- Function: the front top edge of a cabinet half's frame. It ties three posts to two cross rails and carries the front of a sheet roof of about 4 kg.
- Positions are along the rail from the cabinet's middle, left negative.
- Posts, 30 mm square, meet it from below at -647, 274.5 and 647 mm. Each has an M6 thread in its end, on its axis.
- Cross rails, 30 mm square, meet it from behind at -695 and 695, with the same thread.
- Roof and panel lips lie on its top face, 15 mm above its axis, and must lie flat. They are held by M5 fixings at -520, -190, 190, 340 and 570, which need some sideways adjustment.
- Corner covers are notched for the rail. The notches are open above and behind, and leave 2 mm of room in front of the rail and 4 mm below it.
- Quantity: 24 a year, for a dry laboratory.

The top face must be flat for the roof, yet three posts are screwed on through it. A slotted 30 x 30 mm profile solves this. Each M6 screw passes a 10.5 mm opening in the slot's lips and bears on the core, 6.2 mm above the axis. Its 6 mm head ends at 12.2 mm, which is 2.8 mm below the face.

The two cross rails are screwed the same way from the front. That makes five cross holes of 6.6 mm, all drilled in a jig.

The five roof fixings need no holes. Their nuts slide in the top slot and take up the sheet's tolerance.

The rail is 1420 mm long, so it ends flush with the outer sides of the cross rails. Nothing is screwed to its ends, and they stay untapped. It is sawn from 6063-T6 and anodised.

The model, in FreeCAD:

```python
"""Top front rail."""

import FreeCAD as App
import Part
from FreeCAD import Vector

X, Y, Z = Vector(1, 0, 0), Vector(0, 1, 0), Vector(0, 0, 1)
CLEAR = {2: 2.4, 2.5: 2.9, 3: 3.4, 4: 4.5, 5: 5.5, 6: 6.6}  # clearance holes by thread
WIDTH = 1500
SIDE_X = WIDTH / 2
THIN = 1.5
THICK = 2
CORNER = 120
CORNER_X = SIDE_X - CORNER
COLUMN_X = 258
PROFILE, SLOT, SLOT_LIP, SLOT_ROOM, CORE, CORE_HOLE, WEB = 30, 8.2, 1.8, 21, 12.4, 5, 1.1
HALF = PROFILE / 2
POST_X, DOOR_POST_X = CORNER_X + THICK + HALF, COLUMN_X + THIN + HALF
CROSS_X = 695
KEY_HOLE = 10.5  # the way for the M6 head through the lips


def both(size):
    return (-size / 2, size / 2)


def holes(shape, points, way, d, depth):
    for point in points:
        shape = shape.cut(Part.makeCylinder(d / 2, depth, point, way))
    return shape


def profile_section():
    """Corners of the slotted profile's outline."""
    lip, room, core = HALF - SLOT_LIP, SLOT_ROOM / 2, CORE / 2
    slot = [(SLOT / 2, HALF), (SLOT / 2, lip), (room, lip), (room, room + WEB), (core - WEB, core)]
    side = [(HALF - 1, HALF), *slot, *((-u, v) for u, v in slot[::-1]), (1 - HALF, HALF)]
    return [(u * c - v * s, u * s + v * c) for c, s in ((1, 0), (0, 1), (-1, 0), (0, -1)) for u, v in side]


FRONT_SPAN = both(2 * CROSS_X + PROFILE)
CROSSES = both(2 * CROSS_X)


def profile(span, seats):
    """A length of profile along X. seats: (side of the head, places) for M6 screws through the core."""
    length = span[1] - span[0]
    points = [Vector(span[0], u, v) for u, v in profile_section()]
    member = Part.Face(Part.makePolygon(points + points[:1])).extrude(X * length)
    member = holes(member, [X * span[0]], X, CORE_HOLE, length)
    for side, spots in seats:
        heads = [X * s + side * HALF for s in spots]
        member = holes(member, heads, side * -1, CLEAR[6], PROFILE)
        member = holes(member, heads, side * -1, KEY_HOLE, SLOT_LIP + 1)
    return member


result = profile(span=FRONT_SPAN, seats=[(Y * -1, CROSSES), (Z, (-POST_X, POST_X, DOOR_POST_X))])
Part.show(result)
```
